An acrylic panel is held against a square steel post, 30 × 30 mm with 2 mm walls, by M8 screws that enter the post 13 mm deep from the panel's side. Each screw needs a thread there, and its pull, up to 5 kN, must not squeeze the hollow post together. A 14 mm hole goes straight through both walls at each screw. The panel lies flat on the post, so nothing may stand out of that face. Four screws per car make 48 places a year, indoors.

Two 2 mm walls give no useful M8 thread, and a screw that drew on one of them alone would dent it. A solid sleeve right through the post solves both: it carries the thread and joins the two walls.

It is turned from S235 bar, which welds to the post, and tapped M8 from end to end, so either end can face the panel. The outside is 13.8 mm, an easy push into the 14 mm holes. The length is 30 mm, flush with both faces. The weld round its end at the panel carries the screw's pull, and its bead must be ground flush, so that the panel lies flat. It has to reach 1.5 mm below the face: that leaves 65 mm² of weld, and 5 kN is 77 MPa in shear.

Around the thread 2.9 mm of steel remain, or 99 mm² of section: 5 kN is 50 MPa. Small chamfers of 0.5 mm at both ends help it into the holes and start the screw.

CAD program (build123d, mm):

```python
"""Post insert."""

from functools import cache
from build123d import *

ARM_W = 30
INSERT_D = 14


def outline(points, radius=0):
    """A sketch through the points, its corners rounded."""
    turning = sum(a[0] * b[1] - b[0] * a[1] for a, b in zip(points, [*points[1:], points[0]]))
    with BuildSketch(mode=Mode.PRIVATE) as sketch:
        Polygon(*(points if turning > 0 else points[::-1]), align=None)
        if radius:
            fillet(sketch.vertices(), radius)
    return sketch.sketch


def turned(profile):
    """A solid of revolution about z through the points (radius, z); a third number is the fillet in that corner."""
    with BuildPart() as piece:
        with BuildSketch(Plane.XZ) as section:
            add(outline([point[:2] for point in profile]))
            for r, z, radius in [point for point in profile if len(point) == 3]:
                fillet(section.vertices().sort_by_distance((r, z, 0))[0], radius)
        revolve(axis=Axis.Z)
    return piece.part


def sleeve_profile(d, bore, length, edge=0.5):
    r, s = d / 2, bore / 2
    return [(s + edge, 0), (r - edge, 0), (r, edge), (r, length - edge), (r - edge, length), (s + edge, length), (s, length - edge), (s, edge)]


def post_insert_profile():
    return sleeve_profile(INSERT_D - 0.2, 8, ARM_W)


@cache
def make_post_insert():  # M8, so that the panel's bolt does not crush the tube
    return turned(post_insert_profile())


result = make_post_insert()
```
